- Back of a hand-held toy remote, holding two AAA cells, up to 10.5 × 44.5.
- Datum: midway between the sticks' centres, heights from the back.
- Cells: axes along X at height 6.6, Y = 3.2 and −8.2.
- Contacts: 0.3 strip, 10.4 high, backs at X = ±25.3. Two at +X, 10.3 wide, with tabs frontward at Y = 0 and −11.4; one at −X, 21.8.
- Door: 53 × 23.8 × 1.3 plate, flush, with an ear 7 wide that reaches to Y = −21.1 and a collar 6.3 across round its screw, up to height 3. Its tongues at X = ±13 reach to Y = 10.5. Its 2.2 × 10 screw at (0, −17.9) has a 5.5 plain neck and unscrews but stays in it.
- Front shell: meets at 16. Bosses 4.4 across at (±41, −8) and (±35, −30.5) reach down to 15, for 2.2 × 6.5 screws.
- Circuit board: underside at 15.3. Thumb load 20 N at (±21.5, 0).
- Forefinger keys, 14 × 7: middles at (±33.7, 14.6, 18.15), facing 50° from ±X.
- Aerial: 0.8 wire along Y = 14.6, height 6.
- 100,000 yearly.

The battery bay sets the layout. It opens to the back and is 50.6 mm long, so the mould's cavity side forms it without slides. Its walls are 1.0 mm and the outer wall 1.6. ABS gives stiff walls and takes threads.

Guides at the bay's ends hold the contacts, and slots in the roof pass the solder tabs. A rib hanging from the roof parts the cells.

Two posts on the roof, 2 mm across at the top, stop 0.2 mm short of the board. The thumb loads one with 20/3.14 = 6.4 MPa; the roof beneath is to be tested.

The door's screw boss has a 1.7 mm pilot behind a 2.7 mm bore, which gives the thread room to back out. Slots in the bay's wall take the tongues.

The case screws sit in deep wells, with heads at 13.8. A lip 0.6 mm thick and 0.8 high lines up the seam. A forked rib catches the aerial as the case closes.

CAD program (CadQuery, mm):

```python
"""Remote rear shell."""

import math
import cadquery as cq

SEAM, FACE, CASE_WALL = 16, 25, 1.6  # depth behind the seam and wall
OUTLINE = (  # right half, from the top: x and y at the seam, then the width of the rounded edge in front and behind
    (0, 19.6, 1.6, 6.5), (6.5, 19.6, 1.6, 6.5), (12.5, 19.7, 1.7, 6.6), (16, 20.8, 2.4, 7.5), (19.3, 21.7, 2.9, 8), (23.7, 20.7, 2.6, 7.3), (28, 18.6, 2.2, 6.5),
    (33.7, 14.6, 2.2, 6), (38.7, 9.6, 2.6, 6), (42.4, 4, 3.6, 6.5), (46, -5, 7, 8), (48, -15, 9.8, 9.5), (48.5, -24.5, 10.5, 10), (46.6, -32.2, 10.8, 10),
    (42, -36.6, 11, 10), (36, -37.9, 11.2, 10), (28.4, -36.1, 10, 9), (22.8, -32.1, 6.6, 7.5), (19.7, -28.7, 3.8, 6.3), (16, -27.1, 2.8, 5.5), (9, -27, 2.8, 5.5), (0, -27, 2.8, 5.5))
LIP_T = 0.6
LIP_H = 0.8
STICK_X = 21.5
KEY_ANGLE = 50
KEY_REACH = 19
KEY_L = 14
KEY_H = 7
PCB_TOP, PCB_T = 16.5, 1.2
SIDE_TACT = (2.55, 4.5, 3.3)
KEY_Z = PCB_TOP - SEAM + SIDE_TACT[2] / 2  # the key's middle lies on its switch's plunger
REMOTE_PILOT = 1.7
REMOTE_SCREW_HOLE = 2.5
BOSS_D = 4.4
CASE_SCREWS = ((-41, -8), (41, -8), (-35, -30.5), (35, -30.5))
CASE_SCREW_SEAT = SEAM - 2.2
AAA_D = 10.3
BAY_L, BAY_W, BAY_Y, BAY_ROOF, BAY_WALL = 50.6, 22, -2.5, 12.2, 1.0
DOOR_T, DOOR_LEDGE, DOOR_PLAY, TONGUE_X, TONGUE_W = 1.3, 1.2, 0.2, 13, 5
DOOR_SCREW_Y = BAY_Y - BAY_W / 2 - 4.4
CELL_PITCH, CELL_Z = 11.4, BAY_ROOF - 0.45 - AAA_D / 2
CONTACT_SLOT = 1.0
CONTACT_TAB = 3.2  # from a contact's middle to its solder tab, toward -Y
DOOR_SCREW_SEAT = 2.0
DOOR_LIP = 1.0
DOOR_SCREW, DOOR_SCREW_NECK = (2.2, 10), (1.5, 5.5)  # undone, its head stands out as the door's handle
CELLS_Y = (BAY_Y + CELL_PITCH / 2, BAY_Y - CELL_PITCH / 2)
REMOTE_AERIAL = (4.4, 14.6)
AERIAL_D = 0.8
AERIAL_Z = 6
AERIAL_FORK = -8


def turned(*points):
    """A solid of revolution about Z from its (radius, z) corners."""
    return cq.Workplane("XZ").polyline(points).close().revolve(360, (0, 0, 0), (0, 1, 0))


def tapered(plane, length, width, height, angle):
    """A block that stands on the plane and narrows by the draft angle."""
    return cq.Workplane(plane).rect(length, width).extrude(height, taper=angle)


def facing_down(x, y, z):
    return cq.Plane((x, y, z), (1, 0, 0), (0, 0, -1))


def rim_points(inset=0.0):
    """The case's outline at the seam, clockwise: each point moved in by inset, its inward normal, and its two edge widths."""
    rows = [*OUTLINE, *((-x, *rest) for x, *rest in OUTLINE[-2:0:-1])]
    spots = [cq.Vector(x, y, 0) for x, y, *_ in rows]
    rims = []
    for k, (spot, row) in enumerate(zip(spots, rows)):
        along = (spots[(k + 1) % len(spots)] - spot).normalized() + (spot - spots[k - 1]).normalized()
        normal = cq.Vector(along.y, -along.x, 0).normalized()
        rims.append((spot + normal * inset, normal, row[2:]))
    return rims


def contour(points, z):
    """A closed curve through one point for each row of the outline, with a slight crease where each grip leaves the bridge."""
    spots = [spot for spot, *_ in rim_points()]
    runs = [0.0]
    for a, b in zip(spots, spots[1:] + spots[:1]):
        runs.append(runs[-1] + (b - a).Length)
    spots = [cq.Vector(p.x, p.y, z) for p in (*points, points[0])]
    whole = cq.Edge.makeSpline(spots[:-1], periodic=True, parameters=runs)
    cuts = {0: 0, 5: 0, 10: 0, 14: 0, 18: 4, 24: 4, 28: 0, 32: 0, 37: 0, 42: 0}

    def way(k, sense):
        along = cq.Vector(whole._geomAdaptor().DN(runs[k], 1))
        c, s = math.cos(math.radians(sense * cuts[k])), math.sin(math.radians(sense * cuts[k]))
        return cq.Vector(along.x * c - along.y * s, along.x * s + along.y * c, 0)

    return cq.Wire.assembleEdges([
        cq.Edge.makeSpline(spots[a:b + 1], tangents=[way(a, 1), way(b, -1)], parameters=runs[a:b + 1], scale=False)
        for a, b in zip(cuts, list(cuts)[1:])])


def case_half(inset=0.0):
    """The rear half of the case as a solid; inset moves its wall in."""
    depth = SEAM - inset
    rims, levels = rim_points(inset), []
    core = [cq.Vector(math.copysign(min(abs(spot.x), 33), spot.x), min(max(spot.y, -22), 0), 0) for spot, *_ in rims]
    ways = [(normal + (heart - spot).normalized() * 1.5).normalized() for (spot, normal, _), heart in zip(rims, core)]
    widths = [rear - inset * min(0.9, rear / 8) for _, _, (_, rear) in rims]
    for t in (k / 4 for k in range(5)):
        run, rise = 3 * t * (1 - t) ** 2 * 0.05 + 3 * t * t * (1 - t) * 0.3 + t**3, 3 * t * (1 - t) ** 2 * 0.58 + 3 * t * t * (1 - t) * 0.92 + t**3
        levels.append(contour([spot + way * (width * run) for (spot, _, _), way, width in zip(rims, ways, widths)], SEAM - depth * rise))
    return cq.Workplane(obj=cq.Solid.makeLoft(levels))


def case_prism(inset, low, high):
    outline = contour([spot for spot, *_ in rim_points(inset)], low)
    return cq.Workplane(obj=cq.Solid.extrudeLinear(outline, [], cq.Vector(0, 0, high - low)))


def key_window():
    """The part of a shoulder key's window in the rear shell; X runs out through the middle of the key."""
    height = KEY_H / 2 - KEY_Z + 0.2 + LIP_H + 0.5
    return tapered(facing_down(KEY_REACH - 0.5, 0, LIP_H + 0.5), 5.6, KEY_L + 0.4 + 2 * height * math.tan(math.radians(3)), height, 3)


def boss(z_from, z_to, d):
    """A round boss that is d across at its free end z_to, with draft."""
    return turned((0, z_from), (d / 2 + 0.012 * abs(z_to - z_from), z_from), (d / 2, z_to), (0, z_to))


def bay(grow=0.0):
    """Room for two AAA cells, open to the back; grown, it is the bay's outside."""
    low = 0.5 if grow else -1
    return (
        cq.Workplane("XY", origin=(0, BAY_Y, low))
        .rect(BAY_L + 0.3 + 2 * grow, BAY_W + 0.9 + 2 * grow)
        .workplane(offset=BAY_ROOF + grow - low)
        .rect(BAY_L + 2 * grow, BAY_W + 2 * grow)
        .loft(ruled=True)
    )


def door_plate(grow, low, high):
    """The door's outline, with the ear for its screw."""
    hinge, ledge = BAY_Y + BAY_W / 2 + 0.2, BAY_Y - BAY_W / 2 - 0.4 - DOOR_LEDGE
    plate = (
        cq.Workplane("XY", origin=(0, (hinge + ledge) / 2, low))
        .rect(BAY_L + 2 * (DOOR_LEDGE + grow), hinge - ledge + 2 * grow)
        .extrude(high - low)
        .edges("|Z").fillet(0.6 + grow)
    )
    ear = (
        cq.Workplane("XY", origin=(0, DOOR_SCREW_Y + 1, low))
        .rect(7 + 2 * grow, 8.4 + 2 * grow)
        .extrude(high - low)
        .edges("|Z").fillet(3 + grow)
    )
    return plate.union(ear)


def door_recess():
    seat = turned((0, 0), (3.5, 0), (3.4, DOOR_SCREW_SEAT + DOOR_LIP), (0, DOOR_SCREW_SEAT + DOOR_LIP))
    return door_plate(DOOR_PLAY, -1, DOOR_T).union(seat.translate((0, DOOR_SCREW_Y, 0)))


def case_screw_well():
    return turned((0, -1), (2.5, -1), (2.3, CASE_SCREW_SEAT), (0, CASE_SCREW_SEAT))


def door_pilot():
    """The pilot for the door's screw lies behind a wider bore, into which its thread backs out."""
    mouth, thread = DOOR_SCREW_SEAT + DOOR_LIP, DOOR_SCREW_SEAT + DOOR_SCREW_NECK[1]
    r, floor = REMOTE_PILOT / 2, DOOR_SCREW_SEAT + DOOR_SCREW[1] + 0.6
    return turned((0, mouth), (1.7, mouth), (1.4, mouth + 0.4), (1.35, thread - 0.5), (r + 0.04, thread), (r - 0.01, floor), (0, floor)).translate((0, DOOR_SCREW_Y, 0))


def tongue_slot():
    """The slot in the bay's wall that a tongue of the door hooks into."""
    return tapered(facing_down(0, BAY_Y + BAY_W / 2 + 1.1, BAY_ROOF + 2), TONGUE_W + 2, 3.4, BAY_ROOF + 2 - CASE_WALL, 3.2)


def make_rear_shell():
    guide_x, guide_h = BAY_L / 2 - CONTACT_SLOT - 0.5, BAY_ROOF - 3

    # catches the aerial as the case is shut
    r = AERIAL_D / 2 + 0.1
    notch = [(side * y, AERIAL_Z + z) for side in (1, -1) for y, z in ((r, -r), (r + 0.03, r), (2.5, 3.1))[::side]]
    fork = tapered("XY", 1.1, 12, AERIAL_Z + 3, 0.5).cut(
        cq.Workplane("YZ").polyline(notch).close().extrude(1, both=True))

    ledge = door_plate(DOOR_PLAY + 1.1, 0.5, DOOR_T + 1.1).cut(
        cq.Workplane("XY", origin=(0, BAY_Y + BAY_W / 2 + 0.5, 0)).box(2 * BAY_L, 10, 10, centered=(True, False, True)))

    room = (
        case_half(CASE_WALL)
        .union(case_prism(CASE_WALL, SEAM, SEAM + 2))
        .cut(bay(BAY_WALL))
        .cut(ledge)
        .cut(boss(0.5, DOOR_SCREW_SEAT + 2.1, 9.2).translate((0, DOOR_SCREW_Y, 0)))
        .cut(boss(0.5, DOOR_SCREW_SEAT + DOOR_SCREW[1] + 1.6, BOSS_D).translate((0, DOOR_SCREW_Y, 0)))
        .cut(cq.Workplane("XY", origin=(0, DOOR_SCREW_Y + 2.4, 0.5)).box(2.4, 2.4, BAY_ROOF - 0.5, centered=(True, True, False)))
    )
    for x, y in CASE_SCREWS:
        room = room.cut(boss(0, SEAM, 6.8).translate((x, y, 0)))
    for x in (-STICK_X, STICK_X):
        room = room.cut(boss(BAY_ROOF, PCB_TOP - PCB_T - 0.2, 2).translate((x, 0, 0)))  # takes the thumb's push on the stick
    room = room.cut(fork.translate((AERIAL_FORK, REMOTE_AERIAL[1], 0)))

    shell = (
        case_half()
        .union(case_prism(CASE_WALL - LIP_T, SEAM, SEAM + LIP_H))
        .cut(room)
        .cut(bay())
        .cut(door_recess())
        .cut(door_pilot())
    )
    for x in (-guide_x, guide_x):  # guides of the contacts
        for y in (BAY_Y - BAY_W / 2 - 0.6, BAY_Y + BAY_W / 2 + 0.6):
            shell = shell.union(tapered(facing_down(x, y, BAY_ROOF + 0.3), 1.06, 4.6, guide_h, 0.5).intersect(bay(BAY_WALL - 0.2)))
    shell = (
        shell
        .union(tapered(facing_down(guide_x, BAY_Y, BAY_ROOF + 0.3), 1.06, 4, guide_h, 0.5))
        .union(tapered(facing_down(guide_x + 1, BAY_Y, BAY_ROOF + 0.2), 2.2, 1.1, guide_h - 0.5, 0.5))
        .union(tapered(facing_down(0, BAY_Y, BAY_ROOF + 0.1), BAY_L - 14, 1.15, BAY_ROOF - CELL_Z - 1, 1))  # parts the two cells
    )
    for y in CELLS_Y:  # solder tabs pass through
        shell = shell.cut(
            cq.Workplane("XY", origin=(BAY_L / 2 - CONTACT_SLOT / 2 + 0.1, y - CONTACT_TAB, BAY_ROOF))
            .box(CONTACT_SLOT, 2.6, 2, centered=(True, True, False)))
    for x in (-TONGUE_X, TONGUE_X):
        shell = shell.cut(tongue_slot().translate((x, 0, 0)))

    r = BOSS_D / 2 + 0.2  # the front shell's spigot seats here
    spigot_seat = turned((0, SEAM - 1), (r, SEAM - 1), (r + 0.01, SEAM - 0.3), (r + 0.15, SEAM), (0, SEAM))
    screw_hole = cq.Workplane("XY").circle(REMOTE_SCREW_HOLE / 2).extrude(FACE, both=True)
    for x, y in CASE_SCREWS:
        for tool in (case_screw_well(), screw_hole, spigot_seat):
            shell = shell.cut(tool.translate((x, y, 0)))

    for side in (1, -1):
        shell = shell.cut(
            key_window()
            .rotate((0, 0, 0), (0, 0, 1), 90 - side * (90 - KEY_ANGLE))
            .translate((side * STICK_X, 0, SEAM)))
    return shell


result = make_rear_shell()
```
